- Job: passes a gearmotor's torque to the gear that steers one wheel of an outdoor robot.
- Datum: the shoulder on the motor shaft; distances run towards the shaft's free end.
- Shaft: 12 mm, with a 4 × 4 × 18 key. A retaining ring's face lies at 20.1 mm.
- Driven gear: module 1.25, 48 teeth, 20° pressure angle, face from 5 to 17 mm, centre distance 47.5 mm.
- Room: a 25 mm hole in the motor's mounting wall up to 3 mm, then a 42 mm chamber up to 24 mm.
- Load: 16 N·m peak, both ways, at up to 30 rpm.
- Greased, in a closed housing, −20 to 50 °C outside.
- 600 a year.

The centre distance fixes the tooth count: 2 × 47.5 / 1.25 − 48 = 28 teeth, on a 35 mm pitch circle. At 16 N·m the tooth force is 16 / 0.0175 = 914 N. Over the gear's 12 mm face that bends the teeth at about 914 / (12 × 1.25 × 0.35) = 174 MPa, which suits 42CrMo4.

The blank is turned, reamed and broached, then hobbed. The teeth are 15 mm wide. They end level with the gear on the motor's side and run 3 mm past it on the other. They are thinned by 0.1 mm for backlash.

A plain toothed cylinder would not pass the 25 mm hole, since the tips measure 37.5 mm. So a 21 mm boss, 5 mm long, reaches into it, up to the shoulder. Total length is 20 mm, which leaves 0.1 mm at the retaining ring. The keyway runs right through, so one broach stroke cuts it, and leaves 2.7 mm of wall in the boss.

The part in CadQuery (millimetres):

```python
"""Steering pinion. z is the height above the ground: the motor shaft's shoulder lies at z = 365 and its free end points down, so the brief's distances are 365 - z."""

import math
import cadquery as cq

KEY = {4: (2.5, 1.8, 4), 5: (3, 2.3, 5), 8: (4, 3.3, 7)}  # DIN 6885: depth in the shaft, in the hub, height
GEAR_M = 1.25
PINION_TEETH = 28
GEAR_Z = (348, 360)
BACKLASH = 0.1
PINION_BORE, PINION_KEY, PINION_Z, PINION_TOP = 12, (4, 18), (345, GEAR_Z[1]), 365


def gear_outline(plane, module, teeth, backlash, addendum=1):
    """Involute teeth of 20 degrees, with a tooth on +x."""
    pitch, pressure = module * teeth / 2, math.radians(20)
    base, root, tip = pitch * math.cos(pressure), pitch - 1.25 * module, pitch + addendum * module
    foot = max(base, root + 0.35 * module)

    def flank(r):
        roll = math.acos(base / r)
        return (math.pi * module / 2 - backlash) / (2 * pitch) + math.tan(pressure) - pressure - math.tan(roll) + roll

    half = [(root, flank(foot) + 0.25 * module / root), *((r, flank(r)) for r in (foot, (foot + tip) / 2, tip))]
    tooth = [(r, -a) for r, a in half] + half[::-1]
    points = [(r * math.cos(a + 2 * math.pi * k / teeth), r * math.sin(a + 2 * math.pi * k / teeth)) for k in range(teeth) for r, a in tooth]
    outline = plane.moveTo(*points[0])
    for k in range(0, len(points), 8):
        p = points[k:k + 8]
        if k > 0:
            outline = outline.lineTo(*p[0])
        outline = outline.lineTo(*p[1]).threePointArc(p[2], p[3]).lineTo(*p[4]).threePointArc(p[5], p[6]).lineTo(*p[7])
    return outline.close()


teeth = PINION_TEETH
bore = PINION_BORE
key = PINION_KEY[0]

below = cq.Workplane("XY", origin=(0, 0, PINION_Z[0] - 1))
height = PINION_TOP - PINION_Z[0] + 2

# turned blank with its hub and bore
gear = (
    cq.Workplane("XY", origin=(0, 0, PINION_Z[0]))
    .circle(GEAR_M * (teeth + 2) / 2)
    .extrude(PINION_Z[1] - PINION_Z[0])
    .edges("%CIRCLE")
    .chamfer(0.5)
    .faces(">Z")
    .workplane()
    .circle(21 / 2)
    .extrude(PINION_TOP - PINION_Z[1])
    .faces(">Z")
    .edges()
    .chamfer(0.5)
    .faces(">Z")
    .workplane()
    .hole(bore)
    .edges(cq.selectors.RadiusNthSelector(0))
    .chamfer(0.5)
)

# teeth
gear = gear.intersect(gear_outline(below, GEAR_M, teeth, BACKLASH).extrude(height))

# keyway
gear = gear.cut(below.box(bore / 2 + KEY[key][1], key, height, centered=(False, True, False)))

result = gear
```
